- Carries a flap and a screw beside a sprinkler's jet, and limits the flap's swing.
- Datum: the flap's axis at the piece's outer face; x points away from the sprinkler's body, y up.
- Body end: a slot 11.8 mm wide from x -17 to -37, with one 3.5 mm rivet at x -27.2.
- Flap end: a bush with a 4.9 mm tail, flared behind.
- The flap lies on the outer face. Its upper edge, 10.4 mm from the axis and from 7.5 to 24 mm along it, turns in over this piece. It must stop 4.5 degrees below x and 97.5 above.
- The jet, 4 mm thick, runs 7 mm inside the outer face.
- The jet pushes the flap with at most 10 N, up to 24 mm from the axis.
- Spray and knocks. 100,000 a year.

All its neighbours lie in parallel planes, so a flat blank does the job without a bend: 1.21 mm hard stainless 301, pierced and blanked in one stroke. It stays 3.8 mm clear of the jet.

The bar is 11.6 mm wide, 0.1 mm a side less than the slot. The slot's walls keep it from turning, so one rivet through a 3.6 mm hole is enough.

The flap's push runs parallel to the strip, its stiff way, and about 6 mm to one side, which adds a small twist. At the rivet hole, the weakest section, 10 N at 51 mm gives about 20 MPa in bending.

The outline also makes both stops. A nose rises beyond the bush to y 9.9 and catches the flap's turned-in edge at the low end. The bar's plain top edge catches it when the flap is thrown back. The 5 mm bush hole keeps 3.3 mm of metal below it.

The model, in CadQuery:

```python
"""Bracket. The origin is on the flap's axis at the inner face; the outer face, the brief's datum, is at z = THICK."""

import cadquery as cq

THICK = 1.21
BRACKET_W = 11.6
BRACKET_RIVET_X = -27.2
BRACKET_NOSE = [(3, -BRACKET_W / 2, 5.8), (15, 9.5, 1.5), (8.6, 9.9, 1.5), (4, BRACKET_W / 2, 3)]  # stops the flap
BRACKET = [(-32.5, BRACKET_W / 2, 1), (-32.5, -BRACKET_W / 2, 1), *BRACKET_NOSE]
BRACKET_HOLES = [(0, 0, 5), (BRACKET_RIVET_X, 0, 3.6)]

result = cq.Workplane("XY").polyline([corner[:2] for corner in BRACKET]).close().extrude(THICK)

for x, y, radius in BRACKET:
    corner = cq.selectors.NearestToPointSelector((x, y, THICK / 2))
    result = result.edges("|Z").edges(corner).fillet(radius)

for x, y, diameter in BRACKET_HOLES:
    result = result.cut(cq.Workplane("XY").center(x, y).circle(diameter / 2).extrude(THICK))
```
